When a cleaning robot backs up to its dock, dust is sucked from its tail into a port at 17 kPa. We need the seal between them, fixed to the dock.

Datum: centre of the port's flat face. The face is 64 × 32 mm with 7 mm corners, and its opening 40 × 20 mm. The robot's tail is an upright cylinder of 163 mm radius that stops 2.6 mm from the face at the centre. From 13.8 mm below centre downward, the tail stands 0.5 mm prouder. Its opening is 44 × 25 mm, centred on the port.

The robot can park several millimetres off to either side. It can spare about 10 N to press on the seal, and must drive off without sticking. Several dockings a day, dusty air, 200,000 docks a year.

A flat face meets a round tail, so the gap grows from 2.6 mm in the middle to nearly 6 mm at the ends. Flat sheet would be crushed in one place and loose in the other. I use a moulded foam ring, flat where it is glued and hollowed on the robot's side.

The hollow has a radius of 161.6 mm about the parked robot's axis, 1.4 mm inside the tail's skin. The foam is 4 mm thick in the middle and 7.2 mm at the ends, so it is squeezed by a third and by a fifth. Low down, the hollow is 0.6 mm deeper for the prouder part of the tail. Soft foam is needed to stay within 10 N over the roughly 900 mm² that the tail touches.

The ring fills the 64 × 32 mm face. That covers the tail's opening by 10 mm on each side, which absorbs the parking error. Its 40 × 20 mm hole continues the port and widens by 1° toward the robot.

The model, in CadQuery:

```python
"""Port seal. Moulded foam, hollowed to the robot's tail, which squeezes it by a third in the middle.

The origin is on the floor at the parked robot's axis, with z up. The port's face looks toward -y, and its centre is at (0, 165.6, 26)."""

import cadquery as cq

BIN_Z = 12.2
PORT, PORT_Y, PORT_SEAL_R = (-20, 20, 16, 36), 165.6, 161.6
PORT_FACE = (-32, 32, 10, 42)


def prism(x0, x1, z0, z1, r, draft):
    """A rounded rectangle in (x, z), drawn out 10 toward -y from PORT_Y, narrowing by the draft."""
    outline = cq.Sketch().rect(x1 - x0, z1 - z0).vertices().fillet(r)
    return (
        cq.Workplane("XZ", origin=((x0 + x1) / 2, PORT_Y, (z0 + z1) / 2))
        .placeSketch(outline)
        .extrude(10, taper=draft)
    )


seal = (
    prism(*PORT_FACE, 7, 1)
    .cut(prism(*PORT, 2, -1))
    .cut(cq.Workplane("XY").circle(PORT_SEAL_R).extrude(50))
    .cut(cq.Workplane("XY").circle(PORT_SEAL_R + 0.6).extrude(BIN_Z))  # the tail stands prouder low down
)

result = seal
```
